Inside each bar of our towel rail sits a small heat guard that must feel the tube's wall and not the heating cable. I need the piece that keeps it there. A rail uses six, so 300,000 a year.

The bore is 22 mm. Seen from its axis, two 4 mm cable strands lie against one side, with centres 5.75 mm off the axis toward that side and 6.85 mm to left and right. The guard is a sleeved cylinder, 6 mm across and 30 mm long. A 1.8 mm return lead also has to pass.

The whole string is made up on a bench, then pulled through nearly 3 m of tube with 68 mm bends, and it may twist on the way. The cable can reach 125 °C. Nobody can get at it afterwards.

Since the string may twist, the holder takes its position from the cable and not from the tube. Three open cups sit on one hub: two for the strands and one for the guard, straight across the bore. Wherever the strands end up, the guard lies on the wall opposite.

The guard's cup is set 0.3 mm too far out, so the guard is pressed on the wall. The hub is a ring of 13 mm outside diameter with a 1.5 mm wall. It works as the spring, and its open middle passes the return lead.

Silicone is soft enough to snap on and bears 125 °C. Each cup is 0.2 mm tighter than what it holds, and its mouth is narrower still, so nothing drops out during pulling. The body is trimmed to 21 mm across with rounded lips, to slide through the 22 mm bore.

It is 8 mm long, short enough for the bends. The section is the same all along, which makes a simple compression mould.

The model, in FreeCAD:

```python
"""Guard holder."""

import FreeCAD as App
import Part
from FreeCAD import Vector

TUBE_D = 24
TUBE_WALL = 1
BORE_R = TUBE_D / 2 - TUBE_WALL
CABLE_D = 4
CABLE_Y = -5.75
CABLE_SPREAD = 6.85
GUARD_D = 6
GUARD_Y = BORE_R - GUARD_D / 2
HOLDER_L, HOLDER_R, HUB_R, HUB_WALL, CUP_WALL, CUP_GRIP, HOLDER_PRESS = 8, 10.5, 6.5, 1.5, 1.2, 0.1, 0.3


def post(r, x=0, y=0):
    return Part.makeCylinder(r, HOLDER_L, Vector(x, y, -HOLDER_L / 2))


# Three cups on a springy hub: however the harness twists, the guard is pressed on the wall across the bore from the strands
cups = [((GUARD_Y + HOLDER_PRESS, 0), GUARD_D), *[((CABLE_Y, side * CABLE_SPREAD), CABLE_D) for side in (-1, 1)]]
holder = post(HUB_R).cut(post(HUB_R - HUB_WALL))
for at, d in cups:
    holder = holder.fuse(post(d / 2 + CUP_WALL, *at))
    holder = holder.cut(post(d / 2 - CUP_GRIP, *at))
holder = holder.common(post(HOLDER_R)).removeSplitter()
lips = [e for e in holder.Edges if isinstance(e.Curve, Part.Line) and e.CenterOfMass.Length > HOLDER_R - 0.01]
holder = holder.makeFillet(0.3, lips)

result = holder
Part.show(result)
```
